A robot vacuum's dust bin has a hinged lid that must not leak when shut. 500,000 seals a year are needed.

- The bin's rim is a flat rectangle, 169 × 86.4 mm outside, with corners of 5 mm radius at one long side. Its walls are 2.2 mm thick on three sides and 2.5 mm on the fourth.
- With the lid latched, its flat underside lies 1.4 mm above the rim.
- The bin runs at up to 2,200 Pa below the room's pressure.
- One hinge and one catch, on opposite short sides, hold the lid, so the seal must close with little force.
- It stays on the lid when the bin is emptied, and may stick out past the rim by 0.5 mm at most.
- Fine dust, daily opening, and now and then a rinse.

With one catch to close it, the lid needs a seal that gives way easily and forgives a slightly bowed moulding. Soft foam does both, where solid rubber would push the lid up between hinge and catch. It must be a closed-cell grade: open cells would let air through at this light squeeze, and soak up water at each rinse.

The sheet is 2 mm thick. In the 1.4 mm gap it is squeezed by 30%, which leaves some contact where the lid stands a few tenths high. Suction helps: 2,200 Pa over 169 × 86.4 mm pulls the lid down with 32 N.

The frame follows the rim's outside, 169 × 86.4 mm, with outer corners of 4 mm radius, which stand out by 0.4 mm at the rim's rounded corners. Its band is 3 mm wide, which covers the thickest wall and leaves at least 0.5 mm for misplacement. A wider band would hang into the bin and gather dust.

It is a flat shape of one thickness, so I cut it from sheet with a steel-rule die. It is glued to the lid, where emptying doesn't scrape it.

The model, in FreeCAD:

```python
"""Bin seal. Foam frame under the lid, which the catch squeezes on the bin's rim by 30%."""

import math
import FreeCAD as App
import Part
from FreeCAD import Vector

ROLLER_Y = 26
ROLLER_R = 19
SLOPE = 28
BIN_FRONT = 34.3
BIN_X = 84.5
BIN_Y = -70
BIN_Z = 74


def block(x, y, z, r):
    """A block over the ranges x and y, from z[0] to z[1], with its upright edges rounded by r."""
    box = Part.makeBox(x[1] - x[0], y[1] - y[0], z[1] - z[0], Vector(x[0], y[0], z[0]))
    upright = [e for e in box.Edges if e.BoundBox.ZLength > (z[1] - z[0]) / 2]
    return box.makeFillet(r, upright)


def spread(middle, width):
    return middle - width / 2, middle + width / 2


BIN_RIM_Y = ROLLER_Y + ((BIN_Z - ROLLER_R) * math.sin(math.radians(SLOPE)) - BIN_FRONT) / math.cos(math.radians(SLOPE))
BIN_SEAL_T = 2
BIN_SEAL_W = 3

outer, inner = [
    block(spread(0, 2 * (BIN_X - inset)), (BIN_Y + inset, BIN_RIM_Y - inset), (0, BIN_SEAL_T), r=4 - inset)
    for inset in (0, BIN_SEAL_W)
]
seal = outer.cut(inner)

result = seal
Part.show(result)
```
